Between a robot's head and each of its barrel-shaped eyes there is a step in diameter. One ring per eye bridges it and holds the barrel on.

Positions along the eye's axis, from the shoulder on the head:
- Head side: an ABS spigot of 47 mm radius, 15 mm long, in front of a shoulder of 50 mm radius.
- Barrel: ABS tube, radii 58 inside and 61 outside; its rear edge is at 8 mm. A 6 mm slot for the eyebrow, from 70 mm to the front end, must lie at the top.
- The barrel with its contents weighs up to 0.6 kg, centred about 100 mm ahead.
- The barrel's inside must stay free beyond 20 mm, and wiring passes through the middle.
- Visitors see and touch the rear edge: nothing sharp.
- Painted with the head; never taken apart.
- 20 a year.

All the neighbours are ABS and the joint is permanent, so the ring is ABS too and solvent cement makes one body of it. At 20 a year I turn it from tube; both fits come out concentric in the lathe.

The bore has a radius of 47.2 mm, which leaves 0.2 mm round the spigot for cement. A spigot of 57.9 mm radius goes 8 mm into the barrel with 0.1 mm to spare, chamfered at its end so that it starts easily. Each fit has its own shoulder, so no length needs measuring during gluing. The ring does not set the barrel's turn, though: its slot must be lined up with the top of the head before the cement grips.

The load is small: 0.6 kg at 100 mm is 0.6 N m, spread over some 2,500 mm² of cement at the barrel.

The part that shows is the first 8 mm, where a 9 mm radius leads from the flat back to the barrel's 61 mm. The whole ring is 16 mm long.

The model, in FreeCAD:

```python
"""Eye collar. The barrel's rounded back; it sits on the head's spigot, with z = 0 at the shoulder."""

import math

import FreeCAD as App
import Part
from FreeCAD import Vector

WALL = 3
BARREL_R = 61
BARREL_BACK = 8
THROAT_R = 50


def half_section(profile):
    """A closed profile (radius, height) about z; a third number is the radius of the arc that ends there."""
    edges = []
    for a, b in zip(profile, [*profile[1:], profile[0]]):
        start, end = Vector(a[0], 0, a[1]), Vector(b[0], 0, b[1])
        if len(b) == 3:
            chord = end - start
            sagitta = b[2] - math.sqrt(b[2] ** 2 - (chord.Length / 2) ** 2)
            outward = Vector(chord.z, 0, -chord.x).normalize()
            middle = (start + end) * 0.5 + outward * sagitta
            edges.append(Part.Arc(start, middle, end).toShape())
        else:
            edges.append(Part.LineSegment(start, end).toShape())
    return Part.Face(Part.Wire(edges))


def turned(profile):
    return half_section(profile).revolve(Vector(0, 0, 0), Vector(0, 0, 1), 360)


r, spigot, seat = BARREL_R, BARREL_R - WALL - 0.1, THROAT_R - 2.8
result = turned([(seat, 0), (r - 7, 0), (r, BARREL_BACK, 9), (spigot, BARREL_BACK), (spigot, 15), (spigot - 1, 16), (seat, 16)])

Part.show(result)
```
